- Handle and lock pin of a hand valve: pulled out, swung, then let go into the next hole.
- Positions run along the rod from the stem's axis, positive towards the knob.
- Hub: 14 mm bore from its outer face to a step at -2.2 mm, then 13.2 mm to 5.5 mm, then a 10 mm guide to about 12 mm.
- Housing round the hub: 26 mm bore, 2.5 mm wall, with 6.5 mm lock holes. The pin must fill the wall's thickness and come free within 5 mm of pull.
- Spring: 10.4 mm inside, 12.6 mm outside, seated at 5.5 mm. It needs about 12.7 mm of length at rest and pushes the rod towards the lock hole with 18 to 32 N.
- Knob: ball centred at 122 mm, its flat at 108 mm, with an M8 hole 20 mm deep.
- 150 N sideways on the ball while locked.
- Up to 150 °C, greased; 3,000 a year.

Bending sets the material: cold-drawn 304 bar, which yields at 350 MPa or more, turned all over.

- **Shank:** 9.9 mm in the 10 mm guide. At the hub's face 150 N x 110 mm gives 173 MPa.
- **Tip:** 6 mm, ending at -17 mm. It stands 1.5 mm beyond the wall, so its 1.5 mm end radius lies outside and the full diameter bears. The lock force is 150 x 122 / 15.5 = 1.18 kN, which bends the tip at 241 MPa beside the collar.
- **Collar:** 13.9 mm by 4 mm. It rests on the housing's bore, takes the spring, guides the rod and meets the hub's step after 5 mm. By then the tip is 0.9 mm inside the wall.
- **Knob end:** a shoulder at 108 mm and an M8 thread. A 6.2 mm relief lets the knob seat fully, and the end stops 0.7 mm short of the hole's bottom.
- **Centre hole:** in the thread's end, for the tailstock.

CAD program (build123d, mm):

```python
"""Pull rod. Along z, z = 0 on the stem's axis."""

from math import radians, sqrt, tan
from build123d import *

EDGE = 0.3
CENTRE_DEEP = 2.5  # 60 degree centre hole in the thread's end
CENTRE_R = CENTRE_DEEP * tan(radians(30))
HOUSING_BORE = 26
COLLAR_BORE = 14
ROD_BORE = 10
ROD_PLAY = 0.1
ROD_D, TIP_D, TIP_R, TIP_END = ROD_BORE - ROD_PLAY, 6, 1.5, -17
COLLAR_D, COLLAR_L = COLLAR_BORE - ROD_PLAY, 4
COLLAR_FRONT = -sqrt((HOUSING_BORE / 2) ** 2 - (COLLAR_D / 2 - EDGE) ** 2)  # it rests on the housing's bore
COLLAR_BACK = COLLAR_FRONT + COLLAR_L
BALL_AT = 122
BALL_FLAT = 14
THREAD_D = 8
THREAD_L = 19.3
LEAD_IN = 0.8
RELIEF_D = 6.2
RELIEF_W = 2.5
ROD_SHOULDER = BALL_AT - BALL_FLAT
ROD_END = ROD_SHOULDER + THREAD_L
DOWN = (Align.CENTER, Align.CENTER, Align.MAX)


def corners(sketch, *points):
    """The corners of a sketch that lie at the given points."""
    return [sketch.vertices().sort_by_distance((*p, 0))[0] for p in points]


tip, collar, rod, relief, thread = (d / 2 for d in (TIP_D, COLLAR_D, ROD_D, RELIEF_D, THREAD_D))
with BuildPart() as pull_rod:
    with BuildSketch(Plane.XZ) as s:
        Polygon((0, TIP_END), (tip, TIP_END), (tip, COLLAR_FRONT), (collar, COLLAR_FRONT), (collar, COLLAR_BACK), (rod, COLLAR_BACK),
                (rod, ROD_SHOULDER), (relief, ROD_SHOULDER), (relief, ROD_SHOULDER + RELIEF_W), (thread, ROD_SHOULDER + RELIEF_W),
                (thread, ROD_END), (0, ROD_END), align=None)
        fillet(corners(s, (tip, TIP_END)), TIP_R)
        chamfer(corners(s, (collar, COLLAR_FRONT), (rod, ROD_SHOULDER)), EDGE)
        chamfer(corners(s, (thread, ROD_END)), LEAD_IN)
    revolve()
    with Locations((0, 0, ROD_END)):
        Cone(0, CENTRE_R, CENTRE_DEEP, align=DOWN, mode=Mode.SUBTRACT)

result = pull_rod.part
```
